A pipette's measuring stops and counter all locate on this hidden frame. Datum: main axis, heights from the handle's foot, x forward, y left; mm.

- Stands on the handle's floor at 12.5; fits in an oval, back radius 9.1, front 7.3 about x 11.5.
- M14 × 1, heights 12.5–29, takes tip cone and calibration sleeve. The sleeve's brake ring, 12.9 outside, must be squeezed at 30–32.
- Volume screw M5 × 0.8; its end stops meet faces at 50 and 56.5.
- Drive sleeve on 56.5: journal 10.6 × 1.5, gear 13 across.
- Axles: 2 at x 12, foot 54.3; 1 at (6.1, 4.95), foot 60.15, its pinion starting at 63.15.
- Bridge seats at 78.7, permanently.
- Ejector rod, 2.5, passes at (7.35, −6.6); its crank, heights 47.5–52, needs a stop.
- Screwdriver port: +y side, x 1, height 35.5, 3.6 across.
- Loads: 35 N down, 20 N up. Steam.
- 50,000 yearly.

A change in height between the two threads is an error in volume, so the material must not swell. PPS with 40% glass takes up practically no water and stays stiff in steam. It is injection moulded, and each thread has its own unscrewing core.

The lower tube is 17.2 mm outside, leaving 1.6 mm round the M14 thread. Above it the bore narrows to 12.46 mm, which squeezes the 12.9 mm brake ring by about 0.2 mm a side.

A 2 mm deck closes the tube. The M5 nut hangs from it, 6.5 mm long with 2 mm of wall, so its two ends are the stop faces. A low collar on the deck centres the drive sleeve, and a pedestal lifts the pinions.

Two curved pillars, shaped round the gear, carry the bridge. Three 1.5 mm pegs pass through it and are heat-staked to 2.5 mm heads. A notch lets the ejector rod by, and a sloped pad under the deck stops its crank.

The model, in CadQuery:

```python
"""Frame. The pegs are moulded plain, and heat-staked over the bridge."""

from math import acos, cos, radians, sin, tan
import cadquery as cq

DRAFT = 0.6
SLOPE = tan(radians(DRAFT))
BACK_R = 11
HIGH_FRONT = (11.5, 9.5)
FLOOR = 10.5
FLOOR_T = 2
LABEL_X = 1
PORT_H, PORT_D = 35.5, 3.6  # calibration port
APRON_WALL = 2.2
FRAME_R, FRAME_NECK_R, FRAME_BORE_R = 8.6, 8, 6.23
DECK = 56.5
DECK_T = 2
NUT_L = 6.5
SCREW_D = 5
THREAD_D = 14
THREAD_TOP = 29
JOURNAL_R = 5.3
END_FLOAT = 0.3
GEAR_M = 0.5
GEAR_TEETH = 24
GEAR_T = 2.2
JOURNAL = 1.5
CARRY_M = 0.55
CARRY_TEETH = 20
PINION_TEETH = 8
PINION_ANGLE = 140
BAND_T = 2.5
WHEEL_PITCH = 6.5
CARRY_T = 1.3
PINION_GAP = 0.45
HUB_TOP = WHEEL_PITCH - CARRY_T


def polar(r, angle):
    return r * cos(radians(angle)), r * sin(radians(angle))


COUNTER = cq.Vector(GEAR_M * GEAR_TEETH, 0, 0)
PINION = COUNTER + cq.Vector(*polar(CARRY_M * (CARRY_TEETH + PINION_TEETH) / 2, PINION_ANGLE), 0)
DRUM_LOW = DECK + JOURNAL + GEAR_T
PINION_LOW = DRUM_LOW + BAND_T + PINION_GAP
AXLE_D = 2
AXLE_LOW = 54.3
PINION_AXLE_D = 1
PINION_AXLE_LOW = PINION_LOW - 3
PINION_BOSS_D = 3.2
BRIDGE, BRIDGE_T = DRUM_LOW + 2 * WHEEL_PITCH + HUB_TOP + END_FLOAT, 3
BRIDGE_TOP = BRIDGE + BRIDGE_T
PILLARS, PEG_D, STAKE_D, STAKE_T = [(63, 87), (129, 267)], 1.5, 2.5, 0.7
PEGS = [polar(7.75, a) for a in (75, 146, 254)]
STAKE_LOW = BRIDGE_TOP - STAKE_T - 0.2
EJECTOR_D = 2.5
ROD_FOOT = (11, 0)
ROD_SIDE = (7.35, -6.6)
EJECTOR_CRANK = [(*ROD_FOOT, 47.5), (*ROD_SIDE, 52)]


def level(h):
    return cq.Workplane("XY", origin=(0, 0, h))


def spin(*points):
    """Revolves a polygon of (radius, height) about z."""
    return cq.Workplane("XZ").polyline(points).close().revolve(360, (0, 0, 0), (0, 1, 0))


def post(at, d, h0, h1):
    """A drafted pin or hole, d across at h0 and narrowing toward h1."""
    length = abs(h1 - h0)
    cone = cq.Solid.makeCone(
        d / 2, d / 2 - SLOPE * length, length, cq.Vector(at.x, at.y, h0), cq.Vector(0, 0, h1 - h0)
    )
    return cq.Workplane(obj=cone)


def oval(h, back_r, x, front_r):
    """A circle at the origin and one at x, with their tangents."""
    a = acos((back_r - front_r) / x)
    back, front = (back_r * cos(a), back_r * sin(a)), (x + front_r * cos(a), front_r * sin(a))
    return (
        level(h)
        .moveTo(*back)
        .threePointArc((-back_r, 0), (back[0], -back[1]))
        .lineTo(front[0], -front[1])
        .threePointArc((x + front_r, 0), front)
        .close()
    )


def sector(h, inner, outer, start, end):
    middle = (start + end) / 2
    return (
        level(h)
        .moveTo(*polar(inner, start))
        .threePointArc(polar(inner, middle), polar(inner, end))
        .lineTo(*polar(outer, end))
        .threePointArc(polar(outer, middle), polar(outer, start))
        .close()
        .val()
    )


def handle_wall(h):
    return 2.3 - 0.009 * (h - FLOOR - FLOOR_T)


def deck_plate(h):
    """The inside of the grip at h, with a side notch for the ejector rod."""
    notch = (
        cq.Workplane("XY", origin=(ROD_SIDE[0], ROD_SIDE[1] - 1, h + DECK_T / 2))
        .box(EJECTOR_D + 0.4, EJECTOR_D + 2.4, 2 * DECK_T)
        .edges("|Z")
        .fillet(1.4)
    )
    return (
        oval(h, BACK_R - handle_wall(h) - 0.1, HIGH_FRONT[0], HIGH_FRONT[1] - APRON_WALL - 0.1)
        .extrude(DECK_T)
        .cut(notch)
    )


def ejector_stop():
    """The pad under the frame's deck that the ejector rod's lower crank rests against."""
    start, end = (cq.Vector(*point) for point in EJECTOR_CRANK)
    along = end - start
    normal = along.cross(cq.Vector(0, 0, 1)).cross(along).normalized()
    above = cq.Workplane(cq.Plane(start + normal * (EJECTOR_D / 2), along, normal)).box(
        60, 60, 60, centered=(True, True, False)
    )
    return (
        cq.Workplane("XY", origin=(6, -4.2, DECK - DECK_T - 3.6))
        .box(4, 4.2, 3.6, centered=False)
        .intersect(above)
    )


def frame_bore():
    """The inside of the frame's tube, round the metering nut that hangs from the deck."""
    low, under, nut = FLOOR + FLOOR_T, DECK - DECK_T, DECK - NUT_L
    return spin(
        (0, low), (THREAD_D / 2, low), (THREAD_D / 2, THREAD_TOP), (FRAME_BORE_R, THREAD_TOP + 0.8),
        (6, under), (4.55, under), (4.5, nut), (0, nut),
    )


low, under, seat = FLOOR + FLOOR_T, DECK - DECK_T, DECK + JOURNAL - 0.2
clear_r = GEAR_M * (GEAR_TEETH / 2 + 1) + 0.22

# carries the pinions, between the two gears
pedestal = post(PINION, PINION_BOSS_D, DECK, PINION_LOW)
for at in (cq.Vector(0, 0, 0), COUNTER):
    pedestal = pedestal.cut(post(at, 2 * clear_r + 0.05, PINION_LOW, DECK))

tube = spin(
    (0, low), (FRAME_R, low), (FRAME_R, THREAD_TOP), (FRAME_NECK_R, THREAD_TOP + 2), (FRAME_NECK_R, under),
    (6.9, under), (6.9, seat), (JOURNAL_R + 0.1, seat), (JOURNAL_R + 0.1, DECK), (0, DECK),
)
frame = (
    deck_plate(under)
    .union(pedestal)
    .union(ejector_stop())
    .union(tube)
    .cut(frame_bore())
    .cut(level(low).circle(SCREW_D / 2).extrude(BRIDGE - low))
)

for start, end in PILLARS:
    pillar = cq.Solid.makeLoft([
        sector(DECK, clear_r, 8.95, start, end),
        sector(BRIDGE, clear_r + 0.2, 8.75, start + 2, end - 2),
    ])
    frame = frame.union(cq.Workplane(obj=pillar))

frame = (
    frame
    .union(level(BRIDGE).pushPoints(PEGS).circle(PEG_D / 2).extrude(STAKE_LOW - BRIDGE))
    .union(level(STAKE_LOW).pushPoints(PEGS).circle(STAKE_D / 2).extrude(STAKE_T))
    .union(post(COUNTER, 4.6, DECK, DECK + JOURNAL))
    .union(post(COUNTER, 4.6, under, AXLE_LOW - 1))
)

for at, d, h in ((COUNTER, AXLE_D, AXLE_LOW), (PINION, PINION_AXLE_D, PINION_AXLE_LOW)):
    frame = frame.cut(level(h).moveTo(at.x, at.y).circle(d / 2).extrude(PINION_LOW - h))

port = (
    cq.Workplane("XZ", origin=(LABEL_X, FRAME_R, PORT_H))
    .circle(PORT_D / 2 + 0.8)
    .extrude(FRAME_R / 2, taper=DRAFT)
)
result = frame.cut(port)
```
